- A retort's flange, of 316 stainless, is cooled by water in a ring-shaped channel. This part blocks the channel between inlet and outlet, so that the water has to go all the way round.
- From the flange's axis and underside: the channel runs from R475 to R495 and its roof is at height 24. A cover closes it from below, its upper face at height 8.
- The two water ports, Ø7, enter from the outer rim at height 12, 4° to either side of the part's middle.
- Flow is 8 l/min. If the channel clogs, the full 3 bar stands against one side.
- Once the cover is welded on, nobody can reach the part again.
- Quantity: 60 a year.

Without a dam most of the water would take the short way between the ports, 8° or 68 mm, and leave the rest of the flange hot. With it, the water runs through nearly 3 m of channel at 8 l/min / 320 mm² = 0.4 m/s.

The dam fills the channel's section, 20 wide and 16 high, but for 0.2 of play at each side and above the cover, and its two curved sides follow the channel's walls. It is welded to the flange, because a loose block could shift over a port and could never be put back. The worst push is small: 0.3 N/mm² x 310 mm² = 93 N.

It is 316 like the flange, so the weld needs no special filler. It is laser-cut from 16 mm plate. At the channel's full 20 x 16 it might not go in: rolled plate is often some tenths over 16, which would hold the cover off its seat, and a cut edge strays by tenths too. So the dam is 19.6 wide, from R475.2 to R494.8, and 15.8 high, to which the plate is ground. It lies against the channel's roof and is welded along its two lower curved edges. The welds are ground flush with the cover's seat, or they too would hold the cover off. The 0.2 left above the cover, and behind the weld at each side, opens only 0.2 x (20 + 2 x 16) = 10 mm² beside the channel's 320 mm². The dam spans 2°, about 17 mm, which leaves 22 mm free to the edge of each port.

The model, in OpenSCAD:

```openscad
// Channel dam. The flange's axis is z; z = 0 is the cover's upper face, 8 above the flange's underside.

$fn = 2880;

CHANNEL_IN = 475;
CHANNEL_OUT = 495;
CHANNEL_H = 24;
COVER_T = 4;
COVER_SUNK = 4;
CHANNEL_Z = COVER_SUNK + COVER_T;
WATER_SPREAD = 4;
PLAY = 0.2; // at each curved side, and above the cover

// A part of a ring about +x.
module sector(inner, outer, angle, height) {
    rotate([0, 0, -angle / 2])
        rotate_extrude(angle = angle)
            translate([inner, 0])
                square([outer - inner, height]);
}

module dam() {
    translate([0, 0, PLAY]) // it lies against the channel's roof
        sector(CHANNEL_IN + PLAY, CHANNEL_OUT - PLAY, WATER_SPREAD / 2, CHANNEL_H - CHANNEL_Z - PLAY);
}

dam();
```
